- Fixed outer ring of a two-axis pivot in a deburring head. Datum: the pivot's centre, z along the head, x along this ring's pins.
- Outside: a 74 mm bore. A shoulder with a 60 mm opening bears at z = -11, and a clamping ring with a 66 mm opening at z = +11.
- A 3 mm dowel at x = 34.4, y = 0 stands 4 mm out of the shoulder and clocks the ring.
- Inside: a rocking ring, 65 mm in diameter and 15 mm long, swings up to 5 degrees about x. It measures 63.9 mm along x over its two bronze thrust flanges, each 13 mm across, and needs 0.1 mm of end play.
- Two hardened 8 mm pins, 12 mm long, are fixed here and reach inward to x = ±24.7.
- Load: 312 N sideways, from any direction. Greased, behind rubber boots.
- 300 a year.

This ring holds two pins in line and gives two flat faces for thrust, in the narrow space between a 65 mm ring and a 74 mm bore. C45 steel does that without hardening, as the pins and bronze flanges take the wear.

The window is a 68 mm circle cut by two flats 64 mm apart, which leaves the 0.1 mm of play. Each flat is about 21 mm long, enough for a 13 mm flange. The wall is 5 mm at the pins and 3 mm elsewhere, and the swinging ring's corners clear the circle by about 1 mm.

The pin holes are 7.98 mm, reamed through both walls in one pass so that they share an axis. A pin is gripped over 4.7 mm, and 156 / (8 x 4.7) is 4 MPa on average.

The blank is turned from tube and milled through. The outside is ground to 73.98 mm, so the ring slides into its bore with hardly any shake. Blackening holds the oil.

The model, in CadQuery:

```python
"""Pivot ring."""

import math
import cadquery as cq


def tan(angle):
    return math.tan(math.radians(angle))


HOUSING_Z = 99.5
PIVOT_Z = 117
SLIP = 0.02  # play of ground seats
LEAD_IN = 0.5
DOWEL_DEPTH = 4.7
DOWEL_FREE = 3.02
SHOULDER_L = 6.5
PIVOT_D, PIVOT_HALF = 74, PIVOT_Z - HOUSING_Z - SHOULDER_L  # the gimbal's outer ring
PIVOT_DOWEL = (34.4, 0)  # clocks that ring on the shoulder
PIN_TIGHT = 7.98
PIVOT_WINDOW = (68, 32, PIVOT_D / 2)  # a circle, cut flat so far from its centre along x and y
WINDOW_CORNER = 5


def drilled(d, depth, at, z, point=118):
    """A drilled hole that goes up from a point of the underside."""
    return (
        cq.Workplane("XZ", origin=(*at, z))
        .polyline([(0, 0), (d / 2, 0), (d / 2, depth), (0, depth + d / 2 / tan(point / 2))])
        .close()
        .revolve(360, (0, 0), (0, 1))
    )


def flatted(size, half, corner):
    """A circle with flats; as a milled window, with round corners."""
    d, x, y = size
    return (
        cq.Workplane("XY")
        .circle(d / 2)
        .extrude(half, both=True)
        .intersect(cq.Workplane("XY").box(2 * x, 2 * y, 2 * half))
        .edges("|Z")
        .fillet(corner)
    )


def cross_hole(d):
    """In line through both walls of a ring of the gimbal."""
    return cq.Workplane("YZ").circle(d / 2).extrude(PIVOT_D / 2, both=True)


ring = (
    cq.Workplane("XY")
    .circle((PIVOT_D - SLIP) / 2)
    .extrude(PIVOT_HALF, both=True)
    .faces("|Z")
    .edges()
    .chamfer(LEAD_IN)
    .cut(flatted(PIVOT_WINDOW, PIVOT_HALF, WINDOW_CORNER))
    .cut(cross_hole(PIN_TIGHT))
    .cut(drilled(DOWEL_FREE, DOWEL_DEPTH, PIVOT_DOWEL, -PIVOT_HALF))
)

result = ring
```
